A plastic clamp grips a 70 mm cable hose on a welding robot, and its two M8 cap screws would sink into the plastic in time; this piece goes between them. The clamp's top is acetal, 112 mm long and 25 mm wide, and flat but for a 3 mm rounding at each end, with the screws 90 mm apart on its centre line and heads 13 mm across. Each screw is tightened to about 2 kN and must keep its grip through constant shaking, near weld spatter, and 1,600 pieces are needed a year.

Under a bare screw head the acetal would see 2,000 N on 69 mm², or 29 MPa, and it would creep until the clamp was loose. Through 3 mm of steel the load spreads to a ring about 19 mm across, 222 mm², of which the clamp's rounded end takes 11 mm²: 2,000 / 211 mm² = 9.5 MPa.

One strip serves both screws. It can't turn as a washer can, and there is only one piece to hold at assembly. It is 108 mm long, so it ends 2 mm inside the clamp at each end, and it is 25 mm wide like the clamp.

The strip is laser-cut from mild steel sheet with two 9 mm holes and 3 mm corners. It needs no bend. Tumbling breaks the edges and powder coating keeps off rust.

The part in CadQuery (millimetres):

```python
"""Clamp plate."""

import cadquery as cq

CLEAR = {3: 3.4, 4: 4.5, 5: 5.5, 6: 6.6, 8: 9, 10: 11, 12: 13.5, 16: 17.5, 24: 26}
CLAMP_W = 112
CLAMP_T = 25
CLAMP_PLATE_T = 3.04
CLAMP_SPOTS = ((0, -45), (0, 45))

result = (
    cq.Workplane("XY")
    .box(CLAMP_T, CLAMP_W - 4, CLAMP_PLATE_T, centered=(True, True, False))
    .edges("|Z")
    .fillet(3)
    .faces(">Z")
    .workplane(origin=(0, 0, CLAMP_PLATE_T))
    .pushPoints(CLAMP_SPOTS)
    .hole(CLEAR[8])
)
```
